A toy robot walks because something off balance spins inside it, and this is that something. It is pressed on a steel shaft whose knurl is 1.9 mm across its crests, and fills the 5.5 mm between the shaft's collar and the face of a plastic journal. Turning, it must stay within 9 mm of the axis. It should pull with at least 0.5 N at 35 Hz, and it runs at up to 39 Hz in a closed case. The yearly number is 50,000.

Off-balance force in a tight circle asks for dense material on one side only. A half disc of sintered steel, 8 mm in radius, keeps 1 mm clear of the limit. At 5.5 mm thick it weighs about 4.2 g, with its centre 3 mm off the axis: 0.0042 x 0.003 x (2π x 35)² = 0.6 N.

The outline is the same at every height, so powder is pressed in one level round a core rod, with no machining after. A hub of 2.6 mm radius closes the ring round the bore and leaves 1.7 mm of wall against the press fit. The bore is 1.85 mm, 0.05 under the crests, because sintered steel stretches little. Both its mouths are chamfered, so the weight can go on either way up. Corners have a 0.5 mm radius.

The part in OpenSCAD (millimetres):

```openscad
/* Weight. */

$fn = 96;

CORNER_R = 0.5;
LEAD_IN = 0.3;
// 4.2 g, 3 off the axis: 0.6 N at 35 Hz
WEIGHT_R = 8;
WEIGHT_T = 5.5;
WEIGHT_HUB_R = 2.6;
SINTERED_BORE = 1.85;
eps = 0.01;

// The chamfer at the mouth of a hole that goes in that way along z.
module lead_in(d, z, way, size = LEAD_IN) {
    translate([0, 0, z])
        rotate([way < 0 ? 180 : 0, 0, 0])
            translate([0, 0, -eps])
                cylinder(h = size + LEAD_IN + eps, r1 = d / 2 + size + eps, r2 = d / 2 - LEAD_IN);
}

module bore(d, start, end) {
    translate([0, 0, start - eps])
        cylinder(h = end - start + 2 * eps, d = d);
    lead_in(d, start, 1);
    lead_in(d, end, -1);
}

module half_disc() {
    intersection() {
        circle(WEIGHT_R);
        translate([-WEIGHT_R - 1, -WEIGHT_R - 1])
            square([2 * WEIGHT_R + 2, WEIGHT_R + 1]);
    }
}

module weight_sketch() {
    // Fills the corners between the hub and the flat
    offset(r = -CORNER_R) offset(delta = CORNER_R)
        union() {
            // Rounds the tips of the sector
            offset(r = CORNER_R) offset(delta = -CORNER_R)
                half_disc();
            circle(WEIGHT_HUB_R);
        }
}

module weight() {
    difference() {
        linear_extrude(height = WEIGHT_T, center = true)
            weight_sketch();
        bore(SINTERED_BORE, -WEIGHT_T / 2, WEIGHT_T / 2);
    }
}

weight();
```
